- Two of these brace the horizontal deck that carries a truck's drive wheel, one at each side, against an upright wall.
- Datum: the wall's face (x = 0), the floor (z = 0) and the truck's centre line (y = 0).
- The deck's underside is at z = 452. It runs from the wall to x = 320 and reaches 222 mm to each side. The wall starts at z = 20.
- The drive unit turns about an upright axis at x = 185 and sweeps a radius of 175 mm. A steering pinion under the deck reaches y = 192.
- Outboard, a caster sweeps a radius of 101 mm about x = 168, y = 355.
- On the pinion's side an oil tank also stands outboard, above the caster, from z = 305 up. Its near face is at y = 236.
- Load on the pair: 7.6 kN upward at the steering axis, with 3.5 kN of braking at floor level.
- 600 a year; floor dust, indoors.

Between the pinion at 192 and the oil tank at 236 there is a lane 44 mm wide. An upright plate centred at 216 and 8 thick leaves 20 mm inside and 16 mm outside, and stands under the deck's edge. The caster's sweep, at 254, stays 34 mm away.

A triangle suits the load, since the bending grows toward the wall. The plate is 426 high at the wall and tapers to 40 at its far end, 265 mm out, which is 80 past the steering axis.

Each plate takes 3.8 kN × 185 mm = 0.70 kN m, plus half the braking moment, 1.75 kN × 452 mm = 0.79 kN m. On 8 × 426 that is about 6 MPa at the wall, and it stays under 20 MPa where the plate narrows. Stiffness comes with the depth, and S235 is enough.

I laser-cut it in one flat piece, with a 120 mm hole centred 105 mm from the wall. Its straight edges are welded to wall and deck.

CAD program (build123d, mm):

```python
"""Deck web. x counts from the wall and z from the floor; y = 0 is the plate's own middle, which stands 216 from the truck's centre line."""

import math
from build123d import *

SILL_Z = 26
DECK_Z = 452
Y = (0, 1, 0)


def sin(degrees):
    return math.sin(math.radians(degrees))


def tan(degrees):
    return math.tan(math.radians(degrees))


def outline(*corners):
    """A polygon; a corner's third number is its radius."""
    with BuildSketch(mode=Mode.PRIVATE) as s:
        with BuildLine():
            ends = []
            for before, corner, after in zip(corners[-1:] + corners[:-1], corners, corners[1:] + corners[:1]):
                p = Vector(corner[:2])
                if len(corner) > 2 and corner[2]:
                    a, b = (Vector(before[:2]) - p).normalized(), (Vector(after[:2]) - p).normalized()
                    r, half = corner[2], a.get_angle(b) / 2
                    ends.append((p + a * r / tan(half), p + b * r / tan(half)))
                    ThreePointArc(ends[-1][0], p + (a + b).normalized() * (r / sin(half) - r), ends[-1][1])
                else:
                    ends.append((p, p))
            for (_, a), (b, _) in zip(ends, ends[1:] + ends[:1]):
                if (a - b).length > 1e-5:
                    Line(a, b)
        make_face()
    return s.sketch


def discs(d, points=((0, 0),)):
    with BuildSketch(mode=Mode.PRIVATE) as s:
        with Locations(*points):
            Circle(d / 2)
    return s.sketch


def laid(way, level, sketch):
    return (Plane.YZ.offset(level) if way[0] else Plane.XZ.offset(-level) if way[1] else Plane.XY.offset(level)) * sketch


def slab(way, start, end, sketch, mode=Mode.ADD, taper=0):
    """Extrudes a sketch along x, y or z, from one level to another."""
    extrude(laid(way, start, sketch), abs(end - start), dir=Vector(way) * math.copysign(1, end - start), taper=taper, mode=mode)


with BuildPart() as p:
    slab(Y, -4, 4, outline((0, SILL_Z), (45, SILL_Z), (265, DECK_Z - 40), (265, DECK_Z), (0, DECK_Z)) - discs(120, [(105, 330)]))

result = p.part
```
